A wire treadle hangs beside a mesh wall on loose rings. It must not creep along its hinge, or its trip hook will rub on the wall.

- Two parallel 2.5 mm wires, one on the wall and one on the treadle, with axes up to 5.5 mm apart. The part goes round both.
- The treadle turns 5.5° and must stay free.
- Both wires are crossed by other wires at the same two places, 25.5 mm apart face to face. A ring 1.5 mm wide sits at one end of this space, and a spring coil 6.6 mm long at the other.
- The treadle may creep at most 1.7 mm either way.
- Fitted last, by hand, with both wires already fixed at their ends.
- Outdoors, -20 to 45 °C.
- 2,000 a year.

The length follows from the space: 25.5 - 1.5 - 6.6 leaves 17.4 mm, so a 16 mm sleeve lets the treadle creep 1.4 mm either way.

Because the wires can't be threaded, the sleeve is a split tube in soft TPU that is pushed on sideways. The slit is 3 mm wide at the outside, to lead the wires in, and narrows to about 1.6 mm at the bore. A 2.5 mm wire has to spring it open, and it doesn't fall off again.

The two wires together measure 8 mm across. The bore is 8.8 mm at one end and 8.2 mm at the other, so the sleeve hangs loose and doesn't brake the treadle. The outside is 16 mm, which leaves a wall of about 3.6 mm.

It is injection-moulded. Bore and outside have 1° of draft towards the same end, whose outer edge is rounded to 2 mm.

The model, in CadQuery:

```python
"""Hinge sleeve. A split tube along z."""

import cadquery as cq

CORNER_R = 2
SLEEVE_L, SLEEVE_D = 16, 16
SLEEVE_BORE, SLEEVE_MOUTH = 8.8, 3  # sprung over both wires, it hangs loose on them
DRAFT = 1

bore = cq.Workplane("XY").circle(SLEEVE_BORE / 2).extrude(SLEEVE_L, taper=DRAFT)

mouth = (
    cq.Workplane("XY")
    .polyline([(0, 0), (-SLEEVE_MOUTH / 2, -SLEEVE_D / 2), (SLEEVE_MOUTH / 2, -SLEEVE_D / 2)])
    .close()
    .extrude(SLEEVE_L)
)

sleeve = (
    cq.Workplane("XY")
    .circle(SLEEVE_D / 2)
    .extrude(SLEEVE_L, taper=DRAFT)
    .faces(">Z")
    .edges()
    .fillet(CORNER_R)
    .cut(bore)
    .cut(mouth)
)

result = sleeve
```
